- Closes the sloping upper front of a vehicle's tower; behind it are controllers that a technician must reach quickly.
- Datum: tower's rear face (x), centreline (y), floor (z).
- The front leans back 6°. Its outer surface passes x 452 at z 915.
- Two cross tubes lie 1.5 mm behind that surface, with M6 threads at y -252.5 and 252.5, heights z 1,000 and 1,660.
- The welded frame is 797 wide over its posts, give or take weld errors.
- Side doors begin 26 mm behind the front surface, with a 2 mm seam.
- Above, a roof sheet's underside is at z 1,748.5. Below, a nose ends at x 451, z 941, and must hide the cover's lower edge.
- No load but handling; one person lifts it off.
- 50 a year.

The cover is a shallow channel of 1.5 mm DC01, laser-cut and bent twice, weighing about 8 kg. A moulded panel would need a tool for 50 pieces a year.

It is 803 wide outside, which leaves 1.5 mm to the frame on each side. Returns of 24 mm stiffen the long edges and end at the doors' seams. The inside bend radius is 10.5.

The flat front lies directly on the two cross tubes. Its four screw holes are slots, 10 x 6.6, lying across, so the cover can be centred on a frame that came out of the weld slightly off.

The foot is cut level at z 914, 27 mm below the nose's upper edge. The top stops 0.5 mm under the roof. With four screws out, the cover tilts forward from under the roof and lifts away.

The model, in build123d:

```python
"""Front cover. After four screws it tilts out from under the roof, and lays the electronics plate open."""

import math
from build123d import *

HALF = 400  # half the tower's width
TOP = 1750
SKIN = 1.5
COVER_PLAY, COVER_SLOT = 1.5, 10  # roof, front cover and nose clear the welded frame by this on each side; their screws' slots run across
COVER_HALF = HALF + COVER_PLAY
SIDE_END = 452  # x of the front's outer surface at z 915
LEAN = 6  # of the upper front
FRONT_R = 10.5
POST_FACE = 24  # width of the front cover's returns
UPPER_DOOR = (915, 1728)
HEAVY = 15
CHEEK_Y = 245  # with half of HEAVY, the screws' distance from the centreline
CHEEK_MID = CHEEK_Y + HEAVY / 2
FRONT_TUBE_Z = (1000, 1660)
CLEAR = {3: 3.4, 4: 4.5, 5: 5.5, 6: 6.6, 8: 9, 10: 11, 12: 13.5}  # clearance holes
X = Vector(1, 0, 0)
Y = Vector(0, 1, 0)
SIDES = (-1, 1)


def front_x(z):
    """The sloping upper front at height z."""
    return SIDE_END - (z - UPPER_DOOR[0]) * math.tan(math.radians(LEAN))


def outline(plane, corners):
    """A polygon; a corner (u, v, r) is rounded."""
    with BuildSketch() as sketch:
        Polygon(*[c[:2] for c in corners], align=None)
        for u, v, radius in (c for c in corners if len(c) > 2):
            fillet(sketch.vertices().sort_by_distance((u, v, 0))[0], radius)
    return plane * sketch.sketch


def slab(plane, corners, thickness, mode=Mode.ADD):
    extrude(outline(plane, corners), amount=thickness, dir=plane.z_dir, mode=mode)


def slots(plane, points, size, depth, angle=0):
    with BuildSketch(plane) as sketch:
        with Locations(*points):
            SlotOverall(*size, rotation=angle)
    extrude(sketch.sketch, amount=depth, mode=Mode.SUBTRACT)


def facing(origin, way, across=X):
    return Plane(origin, x_dir=across, z_dir=way)


def bent_section(path, thickness, radius):
    """Corners of a sheet's section: path is its outer face, and turns left at each bend."""
    points = [Vector(*p) for p in path]
    lefts = [(b - a).normalized().rotate(Axis.Z, 90) for a, b in zip(points, points[1:])]
    mitres = [lefts[0], *((a + b) / (1 + a.dot(b)) for a, b in zip(lefts, lefts[1:])), lefts[-1]]
    inner = [p + m * thickness for p, m in zip(points, mitres)]

    def run(line, r):
        return [(p.X, p.Y, r) if 0 < k < len(line) - 1 else (p.X, p.Y) for k, p in enumerate(line)]

    return run(points, radius + thickness) + run(inner[::-1], radius)


def block(x, y, z, mode=Mode.ADD):
    with Locations((sum(x) / 2, sum(y) / 2, sum(z) / 2)):
        Box(abs(x[1] - x[0]), abs(y[1] - y[0]), abs(z[1] - z[0]), mode=mode)


def slope_plane(z, depth=0):
    """On the upper front at height z, or so deep behind it: u across, v up the slope, facing out."""
    out = Vector(math.cos(math.radians(LEAN)), 0, math.sin(math.radians(LEAN)))
    return facing(Vector(front_x(z), 0, z) - out * depth, out, Y)


foot = slope_plane(UPPER_DOOR[0])
with BuildPart() as part:
    across = facing(foot.origin - foot.y_dir * 10, foot.y_dir, foot.z_dir)
    slab(across, bent_section([(-POST_FACE, -COVER_HALF), (0, -COVER_HALF), (0, COVER_HALF), (-POST_FACE, COVER_HALF)], SKIN, FRONT_R), 10 + (TOP - SKIN - 0.5 - UPPER_DOOR[0]) / math.cos(math.radians(LEAN)))
    block((0, 2 * SIDE_END), (-COVER_HALF - 1, COVER_HALF + 1), (UPPER_DOOR[0] - 1, TOP), Mode.INTERSECT)
    for z in FRONT_TUBE_Z:
        slots(slope_plane(z, SKIN), [(s * CHEEK_MID, 0) for s in SIDES], (COVER_SLOT, CLEAR[6]), SKIN)

result = part.part
```
